The press cylinder of a crimping machine has an open-topped body, 190 mm long, and needs a cover. Only one will be made.

Origin: rear end of the body, on the screw's axis; z toward the cover. The body's side walls are 86 mm apart outside and end at z -6. At each end an inner block fills the body to y ±32 and z 31, with M4 threads in its top at x 9 and 181, y ±24. The end pieces outside line up with the body's sides there and reach z 42, with 3 mm edge radii; the cover should run flush with them. Inside, a slider travels up to z 18.

Grease must get in at x 76 and 127. Stock rubber plugs close those ports: 12.6 mm flange, sunk 1.8 mm, and a 10 mm neck whose barb hooks under 1.2 mm of metal. The cover carries no load but hands.

Two faces could fight here: the inner blocks and the body's walls. The cover seats on the blocks at z 31, and its rim stops at z -5.7, so 0.3 mm stays open over the walls and the screws always pull it down on the blocks.

Lengthwise the cover needs play: it must drop between end pieces that stand 190 mm apart, and at a full 190 mm the least excess would keep it out. So it is 189.6 mm long and stops 0.2 mm short of each end piece. All holes are placed from the end of the body, which puts the screws 8.8 mm from the cover's own ends.

For a single piece no extrusion die pays, so it is milled from 6061 bar: first the top with its round edges and holes, while the bar is still solid, then the inside. The sides are 5 mm thick. The roof is 11 mm thick at the screws, where it must fill the height from z 31 to 42, and is cut to 5 mm between y ±20.

Each port is sunk 13 mm wide and 1.8 mm deep for the plug's flange, drilled through at 10 mm, and relieved from below to leave the 1.2 mm land for the barb.

The part in OpenSCAD (millimetres):

```openscad
// Press frame cover.

$fn = 96;

CLEAR_4 = 4.5;  // ISO 273 clearance hole

// x runs along the rod from the rear of the body, z away from the mounting face.
half = 43;  // half the body's width
above = 42;
walls = [5, 5];  // of the frame cover: side and top
length = 190;
ports = [76, 127];  // grease ports

EDGE_R = 3;
SEAM_Z = -6;
PORT_D = 13;
PORT_SUNK = 1.8;
PORT_LAND = [10, 1.2];  // the plug's flange lies on this land and its barb hooks under it
ROOM_TOP = 31;
SCREW_Y = 24;
COVER_SCREW_IN = 9;

COVER_RIM = SEAM_Z + 0.3;
ROOF_HALF = SCREW_Y - 4;
END_PLAY = 0.2;  // the cover stops so far short of each end piece, to drop between them

side = half - walls[0];
top = above - walls[1];
eps = 0.01;

module profile() {
    difference() {
        hull() {
            for (i = [-1, 1])
                translate([i * (half - EDGE_R), above - EDGE_R])
                    circle(EDGE_R);
            translate([-half, COVER_RIM])
                square([2 * half, 1]);
        }
        translate([-side, COVER_RIM - eps])
            square([2 * side, ROOM_TOP - COVER_RIM + eps]);
        // thinner between the screws
        translate([-ROOF_HALF, ROOM_TOP - eps])
            square([2 * ROOF_HALF, top - ROOM_TOP + eps]);
    }
}

module cover_screws() {
    for (x = [COVER_SCREW_IN, length - COVER_SCREW_IN], y = [-SCREW_Y, SCREW_Y])
        translate([x, y, ROOM_TOP - eps])
            cylinder(d = CLEAR_4, h = above - ROOM_TOP + 2 * eps);
}

module port() {
    translate([0, 0, above - PORT_SUNK])
        cylinder(d = PORT_D, h = PORT_SUNK + eps);
    translate([0, 0, top - eps])
        cylinder(d = PORT_LAND[0], h = walls[1] + 2 * eps);
    translate([0, 0, above - PORT_SUNK - PORT_LAND[1] - walls[1]])
        cylinder(d = PORT_D, h = walls[1]);
}

difference() {
    translate([END_PLAY, 0, 0])
        rotate([90, 0, 90])
            linear_extrude(length - 2 * END_PLAY)
                profile();
    cover_screws();
    for (x = ports)
        translate([x, 0, 0])
            port();
}
```
